At the bottom of each shock absorber on our model truck, one piece must join the piston rod to the suspension arm and carry the coil spring's lower end.

Measure upward along the shock from the arm's pivot, in mm. The pivot is 4.6 thick, with 4.4 of length between a shoulder and a washer. The rod is 3 thick, threaded M3 x 0.5 over its last 6, and ends at 5. The spring is 14.6 outside and 12.8 inside, and its end coil rests at 10. A rubber ring, 7 across, slides on the rod and strikes your part's top at 11 when the shock is fully in.

The spring pushes with up to 7 N, the rubber ring with 70 N on a hard landing. The pivot rocks with every bump, in dirt and water. With four per truck we need 80,000 a year.

The 70 N blow runs down the middle, from the rubber ring to the pivot, so the part is a solid stem with an eye below and a thin flange for the spring. Nylon takes the knocks and runs on the pivot without grease.

The eye is 7.6 mm across and 4 mm wide, bored 4.8 mm, so it rocks freely on the 4.6 mm pivot. A 4 mm web joins it to the stem. The rod's hole ends 4 mm above the pivot's axis, which leaves 1.6 mm of solid nylon over the bore. The hole is cored, then drilled and tapped, so that the rod stands true and can be screwed out again.

The flange has the spring's own diameter, 14.6 mm. On it a ring 12.2 mm across rises 1.5 mm inside the coil and keeps the spring centred with 0.3 mm of play. The mould parts across the eye, and a slide forms the spring seat.

CAD program (build123d, mm):

```python
"""Shock foot. z runs down the shock from its top eye, and the arm's pivot is at z = 73: a height h above the pivot is z = 73 - h."""

from math import radians, sin, tan
from build123d import *

DRAFT = 1
PIVOT_BORE = 4.8
SHOCK = 73
SHOCK_BUMP = 14
CAP_SPAN = (41, 46)
SPRING_D = 14.6
SPRING_SPAN = (17.5, 63)
ROD_D = 3
ROD_END_THREAD = 6
BUMP_RING = (ROD_D, 2)  # an O-ring on the rod is the bump stop
ROD_END_Z = CAP_SPAN[1] + SHOCK_BUMP + BUMP_RING[1]


def outline(*corners):
    """A face through corners (x, y) or (x, y, radius)."""
    straight = lambda a, b, c: abs((b[0] - a[0]) * (c[1] - b[1]) - (b[1] - a[1]) * (c[0] - b[0])) < 1e-9
    corners = [c for k, c in enumerate(corners) if not straight(corners[k - 1], c, corners[(k + 1) % len(corners)])]
    points, runs = [Vector(c[0], c[1]) for c in corners], []
    for k, corner in enumerate(corners):
        p, r = points[k], corner[2] if len(corner) > 2 else 0
        a, b = (points[k - 1] - p).normalized(), (points[(k + 1) % len(points)] - p).normalized()
        half = radians(a.get_angle(b)) / 2
        runs.append([p + a * r / tan(half), p + (a + b).normalized() * (r / sin(half) - r), p + b * r / tan(half)] if r else [p])
    edges = [Edge.make_three_point_arc(*run) for run in runs if len(run) == 3]
    edges += [Edge.make_line(a[-1], b[0]) for a, b in zip(runs, runs[1:] + runs[:1]) if (a[-1] - b[0]).length > 1e-6]
    return Face(Wire.combine(edges)[0])


def oblong(x0, x1, y0, y1, r=0):
    return outline((x0, y0, r), (x1, y0, r), (x1, y1, r), (x0, y1, r))


def prism(face, start, end, axis="z", draft=DRAFT):
    """A sketch extruded along an axis, narrowing from start by the draft. The sketch's x and y are (x, y) along z, (y, z) along x and (x, z) along y."""
    plane, sign = {"z": (Plane.XY, 1), "x": (Plane.YZ, 1), "y": (Plane.XZ, -1)}[axis]
    base, way = plane.offset(sign * start), plane.z_dir * sign * (1 if end > start else -1)
    solid = extrude(base * face, abs(end - start), dir=way, mode=Mode.PRIVATE).solid()
    if not draft:
        return solid
    sides = [f for f in solid.faces() if abs(f.normal_at().dot(way)) < 0.01]
    return solid.draft(sides, Plane(base.origin, z_dir=way), draft)


def rod(d, a, b, draft=0):
    """A round boss or hole from a to b, d across at a."""
    a, b = Vector(*a), Vector(*b)
    plane, length = Plane(a, z_dir=b - a), (b - a).length
    return Solid.make_cone(d / 2, d / 2 - length * tan(radians(draft)), length, plane) if draft else Solid.make_cylinder(d / 2, length, plane)


def post(d, at, start, end, draft=0):
    return rod(d, (*at, start), (*at, end), draft)


def turned(*profile):
    """A profile of (radius, z) or (radius, z, corner radius) revolved about z."""
    return revolve(Plane.XZ * outline(*profile), Axis.Z, mode=Mode.PRIVATE).solid()


def solids(items):
    return [s for item in items for s in (solids(item) if isinstance(item, (list, tuple)) else item.solids())]


def join(*items):
    add(solids(items))


def cut(*items):
    add(solids(items), mode=Mode.SUBTRACT)


ROD_FOOT = ROD_END_Z + ROD_END_THREAD

seat = SPRING_SPAN[1]
with BuildPart() as foot:
    join(turned((0, ROD_END_Z), (2.9, ROD_END_Z), (3, seat), (4.9, seat), (5, seat - 1.5), (6.1, seat - 1.5), (6.15, seat), (SPRING_D / 2, seat), (SPRING_D / 2, seat + 1.3), (3, seat + 1.8), (2.6, SHOCK - 4.5), (0, SHOCK - 4.5)))
    join(rod(7.6, (-2, 0, SHOCK), (2, 0, SHOCK)), prism(oblong(-2, 2, -3.8, 3.8), seat + 1, SHOCK, draft=0))
    cut(rod(PIVOT_BORE, (-3, 0, SHOCK), (3, 0, SHOCK)), post(ROD_D, (0, 0), ROD_END_Z, ROD_FOOT + 1))

result = foot.part
```
